A centrifuge holder made for 13 x 100 mm blood tubes must also take 13 x 75 mm ones, and this loose part stands under the short tube and lifts its round bottom 25 mm off the holder's floor. The holder's bore is 13.5 mm at the bottom and 13.8 mm at the mouth, with a round floor of 6.75 mm radius; the tubes are 12.2 to 13 mm thick, and for a long tube the user tips the part out. At 4000 rpm a 25 g tube leaning 38° presses along its axis with 0.025 x 419² x 0.07 x sin 38° = 189 N, the part goes through the autoclave at 121 °C, and eight per machine make 32,000 a year.

The spacer is a small cup that works mainly in compression. Medical polypropylene stands the autoclave at 121 °C, and 32,000 pieces a year suit injection moulding.

Outside it is 12.8 mm thick, 0.7 mm less than the narrowest part of the bore, so it falls out when the holder is tipped. Its round bottom, 6.4 mm in radius, settles into the holder's round floor.

The top is a 90° cone from 8.4 to 11.2 mm wide. Tubes of 12.2 to 13 mm touch it on a circle of 8.6 to 9.2 mm, so every permitted tube is centred and rests on a ring instead of a point. The cone is placed so that a 12.6 mm tube stands exactly 25 mm up; the spacer itself is 28 mm long.

A core of 8 to 8.4 mm leaves walls and floor 2.2 to 2.4 mm thick, even enough to avoid sink marks. Just below the cone the load gives 189 / 73 = 2.6 N/mm², little for polypropylene.

CAD program (OpenSCAD, mm):

```openscad
// Tube spacer.

$fn = 96;

SPACER_D = 12.8;  // stands under a 13 x 75 tube, and is tipped out for a long one
SPACER_BORE = 8;
SPACER_RISE = 25;
TUBE_D = 12.6;

r = SPACER_D / 2;
bore = SPACER_BORE / 2;
apex = SPACER_RISE + TUBE_D / 2 * (1 - 1 / sin(45));
mouth = r - 0.8;

// Quarter arc about (0, r), from the axis out to its full radius.
function bowl(radius) =
    let (steps = $fn / 4)
    [for (i = [0 : steps]) let (a = -90 + 90 * i / steps) [radius * cos(a), r + radius * sin(a)]];

function reversed(points) = [for (i = [len(points) - 1 : -1 : 0]) points[i]];

rotate_extrude()
    polygon(concat(
        bowl(r),
        [
            [r, apex + mouth],
            [mouth, apex + mouth],
            [bore + 0.2, apex + bore + 0.2]
        ],
        reversed(bowl(bore))
    ));
```
